- Job: hold a thumb against the powered back of a therapy glove, so that the thumb follows when the back curls or straightens.
- The thumb is up to 25 mm wide and 16 mm deep.
- The back above it is a cloth strip 33 mm wide, 2 mm thick and 20.7 mm long, butted to another strip behind it. The pocket joins both strips.
- The back bends from straight to 34° over this length, and rests at 12°. The thumb is on the inside of the bend.
- When the glove opens, the pocket lifts the thumb with about 5 N.
- Against skin, in daily use, with nothing hard on the palm side.
- 50,000 a year.

A soft trough under the thumb is enough for 5 N, so this is a plain rectangle of 2 mm faced neoprene, about 61 × 19 mm, cut on a steel-rule die. Its two long wings turn up and are stitched along the edges of the back.

Across, the trough matches the strip's 33 mm, which leaves 29 mm inside for a 25 mm thumb. It hangs 20 mm below the strip, or 18 mm clear inside for a depth of 16 mm. The corners turn at an inner radius of 8 mm, close to the thumb's own round.

Lengthwise it is shorter than the 20.7 mm strip, because the inside of a bend is shorter than the outside. Full-length cloth would crowd the inside of the bend more. At full curl the bottom still has to crumple by about 12 mm: a plain rectangle lies smooth only when the back is straight, and from there it is 34°, 20 mm inside the hinge line.

The pocket is sewn on with its middle 3.5 mm behind the strip's, so that it laps 2.6 mm over the seam and joins both strips.

The part in OpenSCAD (millimetres):

```openscad
/*
Thumb pocket, drawn upside down: the palm side of its bottom is on z = 0, and its wings turn down.

Its length follows from the bellows that curls the back, held by a collar over each end of the strip.
*/

$fn = 96;

FOLD = 4;
FOLDS = 4;
COLLAR_L = 7.5;
AXIS_H = 12;  // bellows axis above the fabric
OUTER_BEND = 12;
CLOTH = 2;
THUMB_IN = 23;
THUMB_OUT = 10;
POCKET_H = 17;
THUMB_H = 20;

eps = 0.01;

// From collar to collar, so far under the bellows axis.
function chord(folds, bend, depth) =
    let (radius = folds * FOLD * 180 / (PI * bend))
    COLLAR_L * cos(bend / 2) + 2 * (radius - depth) * sin(bend / 2);

// A section with its top on y = 0 and its two upper corners rounded.
module rounded_top(width, height, radius) {
    hull() {
        for (side = [-1, 1])
            translate([side * (width / 2 - radius), -radius])
                circle(radius);
        translate([-width / 2, -height])
            square([width, height - radius]);
    }
}

// A trough under the finger, about the middle of its bottom.
module pocket(width, length, height = POCKET_H) {
    outer = min(width / 2 - 2, 10);
    rotate([90, 0, 0])
        linear_extrude(length, center = true)
            difference() {
                rounded_top(width, height, outer);
                translate([0, -CLOTH])
                    rounded_top(width - 2 * CLOTH, height - CLOTH + eps, outer - CLOTH);
            }
}

POCKET_DEPTH = AXIS_H + CLOTH + POCKET_H;

pocket(THUMB_IN + THUMB_OUT, chord(FOLDS, OUTER_BEND, POCKET_DEPTH) + 2, THUMB_H);
```
